Two cheeks, 4,000 a year in all, centre a loader's plate in its pocket. Each stands on the back of a mounting plate, with its inner face 293.5 mm from the centreline; the loader's plate is up to 584 mm wide.

Measured from the mounting plate's foot and back face: a hood's underside starts 265 mm up and slopes down and back at 45 degrees for 40 mm. A ledge starts 20 mm up, falls 15 degrees and ends 60 mm back, its lower edge then 4.5 mm up. Both should be welded to the cheek. Allow 3 kN sideways, about a third of the full weight, when the loader turns. Welding is from outside only. People handle this end when coupling.

Besides centring the plate, this cheek can hold the hood in position for welding. Its plain inner face can't carry the ledge, so a gauge must hold that at its height and slope. It is laser cut from 6 mm S355.

The top edge slopes at 45 degrees from 265 mm, so the hood simply lies on it at the right angle. The cheek is 60 mm deep, to cover the ledge's whole end, and runs down to the plate's foot, below the ledge's lowest edge. The back edge is 205 mm high, and its upper corner is rounded to 20 mm, since that is where hands and the loader's plate come past.

For strength I ignore the hood and ledge. With 3 kN at mid depth, 30 mm from the plate, the moment is 90 Nm over 205 × 6² / 6 = 1,230 mm³, or 73 MPa. The loader's plate keeps at least 1.5 mm each side when centred.

CAD program (CadQuery, mm):

```python
"""Side guide. It stands on the mounting plate's back; the hood lies on its sloping top edge."""

from math import radians, tan
import cadquery as cq

THICK, THIN = 8, 6
GUIDE_DEPTH = 60
GUIDE_R = 20
HOOD_ANGLE = 45
LEDGE_Z = 20
POCKET_H = 237  # from the ledge's top to the point of the vee
HOOD_Z = LEDGE_Z + THICK + POCKET_H

knee = HOOD_Z - GUIDE_DEPTH / tan(radians(HOOD_ANGLE))
guide = (
    cq.Workplane("XY")
    .polyline([(0, 0), (GUIDE_DEPTH, 0), (GUIDE_DEPTH, knee), (0, HOOD_Z)])
    .close()
    .extrude(THIN)
    .edges(cq.selectors.NearestToPointSelector((GUIDE_DEPTH, knee, THIN / 2)))
    .fillet(GUIDE_R)
)

result = guide
```
